Each jaw of a teaching gripper is a stack of flat fingers. The inner layers only add contact height; they carry no gear or pivot.

Take the jaw's pivot as datum. It lies off this piece. The shut finger points along x, and the other jaw is on the -y side.
- Brass M3 standoffs clamp the piece from both faces, at (30.5, 0) and (58, -9). They are 4.7 mm across flats.
- The gripping face must lie at y = -15.2, where the jaws meet, and reach at least 70 mm out.
- In one of the four places, a frame plate at the same level comes 26.6 mm out along the finger, when the jaw is fully open.
- One finger alone may have to take 2.5 N across its thickness at the tip.
- Objects range from cards to small bottles.
- 8,000 a year for classrooms, at the lowest cost, with clear sight of the mechanism.

Clear acrylic sheet, 2.5 mm thick and laser-cut, gives a see-through finger that is finished as it leaves the machine.

Its inner end is set by the frame plate: starting at x = 27 leaves 0.4 mm at full opening. That still puts 1.85 mm of acrylic behind the first 3.3 mm hole, where the standoffs clamp it.

From an 8 mm root the finger widens to about 12 mm at the second hole, because the tip overhangs from there. With 2.5 N at x = 77.5 the moment is 49 N mm. On 9.1 mm of net width that is about 5 MPa. Beyond the hole the back tapers to a 6 mm tip, with its outer corner rounded to 1 mm.

The face is 20 mm long. Six notches, 1.5 mm wide at 3 mm pitch, give edges that catch on an object. Behind the face the edge is hollowed to a 42 mm radius, which makes room for round objects.

The part in FreeCAD (millimetres):

```python
"""Short finger."""

import FreeCAD as App
import Part
from FreeCAD import Vector
import math

SHEET = 2.5
M3_HOLE = 3.3
MODULE = 1.9
TEETH = 16
AXIS_GAP = MODULE * TEETH
ARM_WIDTH = 8.0
KNEE_X = 37.5
TIP_X = 77.5
TIP_WIDTH = 6.0
TIP_ROUND = 1.0
GRIP_Y = -AXIS_GAP / 2
GRIP_LENGTH = 20.0
CRADLE_R = 42.0
NOTCHES = 6
NOTCH_PITCH = 3.0
NOTCH_WIDTH = 1.5
NOTCH_DEPTH = 1.4
SHORT_FINGER_X = 27.0
COLUMNS = [(30.5, 0.0), (58.0, -9.0)]


def make_finger(start):
    """The finger from x = start to its tip, with the serrated face and the holes for both columns."""
    half = ARM_WIDTH / 2
    heel = Vector(TIP_X - GRIP_LENGTH, GRIP_Y, 0)
    knee = Vector(KNEE_X, -half, 0)
    outline = Part.makePolygon([
        knee,
        Vector(start, -half, 0),
        Vector(start, half, 0),
        Vector(KNEE_X, half, 0),
        Vector(TIP_X, GRIP_Y + TIP_WIDTH, 0),
        Vector(TIP_X, GRIP_Y, 0),
        heel,
    ])

    # The cradle curves into the finger
    chord = knee - heel
    sagitta = CRADLE_R - math.sqrt(CRADLE_R**2 - (chord.Length / 2) ** 2)
    inward = Vector(chord.y, -chord.x, 0).normalize()
    middle = (heel + knee) * 0.5 + inward * sagitta
    cradle = Part.Arc(heel, middle, knee).toShape()

    face = Part.Face(Part.Wire(outline.Edges + [cradle]))
    finger = face.extrude(Vector(0, 0, SHEET))

    corner = Vector(TIP_X, GRIP_Y + TIP_WIDTH, SHEET / 2)
    tip_edges = [e for e in finger.Edges if e.CenterOfMass.distanceToPoint(corner) < 1e-3]
    finger = finger.makeFillet(TIP_ROUND, tip_edges)

    cutters = []
    for k in range(NOTCHES):
        x = TIP_X - (k + 1) * NOTCH_PITCH
        cutters.append(Part.makeBox(NOTCH_WIDTH, 2 * NOTCH_DEPTH, SHEET + 2, Vector(x, GRIP_Y - NOTCH_DEPTH, -1)))
    for x, y in COLUMNS:
        cutters.append(Part.makeCylinder(M3_HOLE / 2, SHEET + 2, Vector(x, y, -1)))
    return finger.cut(cutters)


result = make_finger(SHORT_FINGER_X)
Part.show(result)
```
